Two pins line up the layers of an electrolyzer stack while it is piled up by hand.

- Each stands in a steel base, in a hole 20.05 mm wide and 40 deep with a flat floor, and stays there for good.
- Every layer has a 20.3 mm hole for it and is lowered over it.
- The layers are metal plates at up to 78 V from each other, and they may touch the pin.
- Clamped, the pile is 205 mm high above the base. Before clamping, its seals hold it about 35 mm higher.
- A heavy steel plate comes last, with blind holes 20.3 mm wide and 64 deep. It must already be guided while the pile is slack.
- Water up to 80 °C may reach the pin.
- 100 a year.

A steel pin would short the plates that touch it, so this one is turned from G10 rod, a glass-epoxy laminate. At 20 mm diameter it has 0.3 mm of play in the layers and leaves 0.05 mm in the base for epoxy.

The slack pile sets the length. The top plate first comes to rest 240 mm above the base, and I let the pin stand 260 mm out. It is then 20 mm into the plate's hole, of which 8 mm is the tapered nose. Once the pile is clamped down to 205 mm the pin reaches 55 mm in, and 9 mm of the hole is left.

Below the base's face another 40 mm goes into the seat and stands on its floor, with a 1 mm chamfer to start it. The nose narrows to 15 mm, so that a wide, thin plate finds both pins without catching.

The model, in OpenSCAD:

```openscad
// Guide pin. Lines the layers up. Below z = 0 it is bonded into the base, and stands on the floor of its seat.

$fn = 96;

STAND_H = 195;
EDGE = 1; // lead-ins and broken edges
PLATE_T = 75;
LOWER_INSULATOR_T = 10;
UPPER_INSULATOR_T = 11;
// plate of 8 and 10, skimmed flat and parallel
LOWER_COLLECTOR_T = 7.5;
UPPER_COLLECTOR_T = 9.5;
CELLS = 30;
SHEET_T = 0.8; // bipolar plates and lower terminal plate
UPPER_TERMINAL_T = 2; // the plate on the top cell
SCREEN_T = 0.6;
SCREENS = 2;
POROUS_T = 1;
ANODE_FIELD_H = SCREENS * SCREEN_T;
CATHODE_FIELD_H = 1.3;
PAPER_T = 0.2;
MAT_T = 0.8;
MEMBRANE_T = 0.2;
BORDER_T = 0.3;
ANODE_T = ANODE_FIELD_H + POROUS_T;
CATHODE_T = MEMBRANE_T + PAPER_T + MAT_T + CATHODE_FIELD_H - BORDER_T;
CELL_PITCH = ANODE_T + BORDER_T + CATHODE_T + SHEET_T;
PIN_D = 20;
PIN_DEPTH = 55; // the pins reach into the heavy top plate while the slack seals hold it about 35 higher
PIN_NOSE_D = 15;
PIN_NOSE_L = 8;
PIN_SEAT_L = 40;
Z_BASE = STAND_H;
Z_LOWER_INSULATOR = Z_BASE + PLATE_T;
Z_LOWER_COLLECTOR = Z_LOWER_INSULATOR + LOWER_INSULATOR_T;
Z_PACK = Z_LOWER_COLLECTOR + LOWER_COLLECTOR_T;
Z_UPPER_COLLECTOR = Z_PACK + CELLS * CELL_PITCH + UPPER_TERMINAL_T;
Z_UPPER_INSULATOR = Z_UPPER_COLLECTOR + UPPER_COLLECTOR_T;
Z_PORTED = Z_UPPER_INSULATOR + UPPER_INSULATOR_T;
PIN_L = Z_PORTED - Z_LOWER_INSULATOR + PIN_DEPTH;

module guide() {
    rotate_extrude()
        polygon([
            [0, -PIN_SEAT_L],
            [PIN_D / 2 - EDGE, -PIN_SEAT_L],
            [PIN_D / 2, -PIN_SEAT_L + EDGE],
            [PIN_D / 2, PIN_L - PIN_NOSE_L],
            [PIN_NOSE_D / 2, PIN_L],
            [0, PIN_L]
        ]);
}

guide();
```
